Nine slots in a motor's stator need insulation between the enamelled coils and the earthed steel: 90,000 pieces a year.

Seen along the shaft, a slot has a flat floor 7.1 mm from the axis. The floor is 3.25 mm wide between its theoretical corners, which have a 0.26 mm radius. Each side wall leans outward by 20° and runs straight for 3.1 mm. The steel is 31.5 mm long, and separate insulators cover both its ends.

A coil slides in from outside and leaves 0.125 mm between its wire and each wall. Later a closing strip is pushed in lengthwise; its inner face lies 10.32 mm from the axis, and your part must not block it.

The motor runs on 24 V, its winding reaches about 85 °C, and the slot is finally filled with resin.

The space beside the coil is only 0.125 mm, and a finished coil has to slide through it. Polyester film of 0.075 mm leaves 0.05 mm for that. At 24 V its thickness is set by handling and scraping more than by voltage, and PET stands 85 °C.

Each piece is a plain strip cut with a steel-rule die, then folded hot over a form. Two bends give a flat floor and two walls that follow the steel, with a 0.26 mm outside radius at the corners. Formed hot, the film keeps its shape and doesn't spring into the coil's way.

The walls are 2.97 mm long, so they stop short of the tooth tips. Their ends lie about 10.25 mm from the axis, which leaves the closing strip free to pass. The length equals the steel's 31.5 mm, because the end insulators take over there.

CAD program (CadQuery, mm):

```python
"""Slot liner."""

from math import cos, radians, sin
import cadquery as cq

SLOTS, SHEETS, SHEET_T = 9, 90, 0.35
STATOR_BORE = 13.5
TOOTH_W = 1.8
BRIDGE = 0.35
SLOT_R = 0.26
LINER_T = 0.075
LINER_END_U = 10.2
STACK_L = SHEETS * SHEET_T
SLOT_ANGLE = 360 / SLOTS


def polar(r, angle):
    return r * cos(radians(angle)), r * sin(radians(angle))


def turn(point, angle):
    c, s = polar(1, angle)
    return point[0] * c - point[1] * s, point[0] * s + point[1] * c


def slot_wall(inset=0, reach=LINER_END_U):
    """The corners of the slot that is centred on +x: down one tooth, across the bridge and up the next."""
    half, flank = SLOT_ANGLE / 2, TOOTH_W / 2 + inset
    root = (STATOR_BORE / 2 + BRIDGE + inset - flank * sin(radians(half))) / cos(radians(half))
    side = [turn((u, flank), -half) for u in (reach, root)]
    return [*side, *[(x, -y) for x, y in reversed(side)]]


def make_slot_liner():
    """Polyester film, folded to the slot's wall."""
    outer, inner = slot_wall(), slot_wall(LINER_T)
    return (
        cq.Workplane("XY")
        .polyline([*outer, *reversed(inner)])
        .close()
        .extrude(STACK_L)
        .edges("|Z and >>X[1]")
        .fillet(SLOT_R - LINER_T)
        .edges("|Z and <X")
        .fillet(SLOT_R)
    )


result = make_slot_liner()
```
